A guide rod's foot is held beside a mast by two clamp halves. This part closes the clamp round the mast's far side.

- Datum: mast axis; x away from the rod, y rearward, z from mid-height.
- Mast: 38 mm steel tube, wall 2.5, with a 6 mm hole along x at z 0 on the far side.
- The two halves end at x −0.5. They have M4 threads along x at y ±30, z ±16, and are 48 mm high.
- It must draw both halves tight to the mast and stop the clamp from turning on it.
- Turning load: 550 N fore and aft at the rod, 57 mm from the mast axis, or 31 N·m.
- Fitted last, from outside, with hand tools.
- Needed: 120 a year.

Two jobs: pull, and lock against turning. Four M4 screws do the first. The cap stops at x 0.5, so 1 mm stays open to the halves and all the screw force goes into the grip on the mast.

Friction on a coated tube is not to be relied on for the second job. A 6 mm spring pin therefore goes through the cap into the mast's hole. If it alone held 31 N·m at a radius of 19 mm, it would carry 1.6 kN. That presses on the cap's 4 mm wall with 69 MPa and on the mast's 2.5 mm wall with 110.

The cap is a half ring of 23 mm outer radius with two ears, each 5 mm thick, blended in with 5 mm fillets. It is 48 mm high like the halves. The profile runs straight through, so 6061 is milled standing in one set-up, faced to height, and drilled in a jig.

CAD program (OpenSCAD, mm):

```openscad
// Clamp cap. Draws both halves of a rod clamp to the mast; a pin keeps it from turning.

$fn = 96;

TUBE_D = 38;
CLAMP_H = 48;
CLAMP_R = 23;
CLAMP_GAP = 0.5;
CLAMP_BLEND = 5;
CLAMP_PIN_D = 6;
CLAMP_EAR = 34;
CAP_EAR_T = 5;
EAR_SCREWS = [for (y = [-30, 30], z = [-16, 16]) [y, z]];
CLEAR = [[2.5, 2.9], [3, 3.4], [4, 4.5], [5, 5.5], [6, 6.6], [8, 9]];
EPS = 0.01;

// A hole along x, from the origin back towards the mast.
module bore(d, depth) {
    rotate([0, 90, 0])
        translate([0, 0, -depth - EPS])
            cylinder(d = d, h = depth + 2 * EPS);
}

// A ring round the mast, with an ear in front and one behind.
module clamp_ears(thick) {
    offset(r = -CLAMP_BLEND) offset(delta = CLAMP_BLEND)
        union() {
            circle(CLAMP_R);
            square([2 * (CLAMP_GAP + thick), 2 * CLAMP_EAR], center = true);
        }
}

module cap() {
    difference() {
        linear_extrude(CLAMP_H, center = true)
            difference() {
                clamp_ears(CAP_EAR_T);
                circle(d = TUBE_D);
                // Only the half in front of the gap stays.
                translate([CLAMP_GAP - 2 * CLAMP_R, -CLAMP_EAR - 1])
                    square([2 * CLAMP_R, 2 * CLAMP_EAR + 2]);
            }
        for (s = EAR_SCREWS)
            translate([CLAMP_GAP + CAP_EAR_T, s[0], s[1]])
                bore(lookup(4, CLEAR), CAP_EAR_T);
        translate([CLAMP_R, 0, 0])
            bore(CLAMP_PIN_D, CLAMP_R);
    }
}

cap();
```
